On a robot's elbow, four panel sockets feed the wrist motors at 200 V. Their rear leads join into one conduit, and this box has to cover them.
- Mounting: a flat steel plate 60 mm wide and 60 high, with four M3 threads on a 48 mm square.
- Sockets: on a 22 mm square about the same centre. They stand 7 mm out of the plate, with nuts 15 mm across flats.
- Conduit gland: M20, on the centre line, pointing straight away from the plate, with a lock nut inside, 24 mm across flats and 3.5 thick.
- The leads need about 45 mm to gather from the sockets to the gland.
- Coolant mist outside; live parts inside, so it must not feed a flame.
- 1,000 a year.

Live leads in a wet place call for an insulating, self-extinguishing box, so I take PC-ABS V0. At 1,000 a year a mould is reasonable, and I shape the box so that a simple one will do: a round cup on a square flange, with every hole along the direction of draw and 1.5 degrees of taper. No slides are needed.

The socket nuts set the width. Their outer corners lie 24.2 mm from the centre, and the cup is 25.5 inside. With a 2.5 mm wall it is 56 across, and the four M3 heads still clear it outside.

It is 58 mm deep, which lets the leads gather before the gland. The end wall is 2.5 mm, with a 20.3 hole for the M20 thread. The 3 mm flange matches the plate's 60 mm square. Screwed down dry it would let coolant mist in to the live leads, so it is bedded in an unbroken bead of liquid gasket, laid inside the four screws. At the middle of each side the flange leaves 4.5 mm for it.

The model, in CadQuery:

```python
"""Junction box."""

import math
import cadquery as cq

DRAFT = 1.5
CLEAR = {3: 3.4}
JUNCTION = dict(w=60)
JUNCTION_BOX = dict(d=56, h=58, wall=2.5, flange_t=3, screws=48)
CONDUIT_GLAND = dict(thread=20)


def lean(height):
    return height * math.tan(math.radians(DRAFT))


def junction_cup(wall=0):
    r, h = JUNCTION_BOX["d"] / 2 - wall, JUNCTION_BOX["h"] - wall
    return (
        cq.Workplane("XZ")
        .polyline([(0, 0), (r, 0), (r - lean(h), h), (0, h)])
        .close()
        .revolve(360, (0, 0), (0, 1))
        .faces(">Z")
        .edges()
        .fillet(8 - wall)
    )


hollow = True

box = JUNCTION_BOX
flange = (
    cq.Workplane("XY")
    .placeSketch(cq.Sketch().rect(JUNCTION["w"], JUNCTION["w"]).vertices().fillet(4))
    .extrude(box["flange_t"], taper=DRAFT)
)
screw_holes = (
    cq.Workplane("XY")
    .rarray(box["screws"], box["screws"], 2, 2)
    .circle(CLEAR[3] / 2)
    .extrude(box["flange_t"])
)
cup = flange.union(junction_cup()).cut(screw_holes)
if hollow:
    cup = cup.cut(junction_cup(box["wall"]))
    cup = cup.cut(cq.Workplane("XY").circle((CONDUIT_GLAND["thread"] + 0.3) / 2).extrude(box["h"]))

result = cup
```
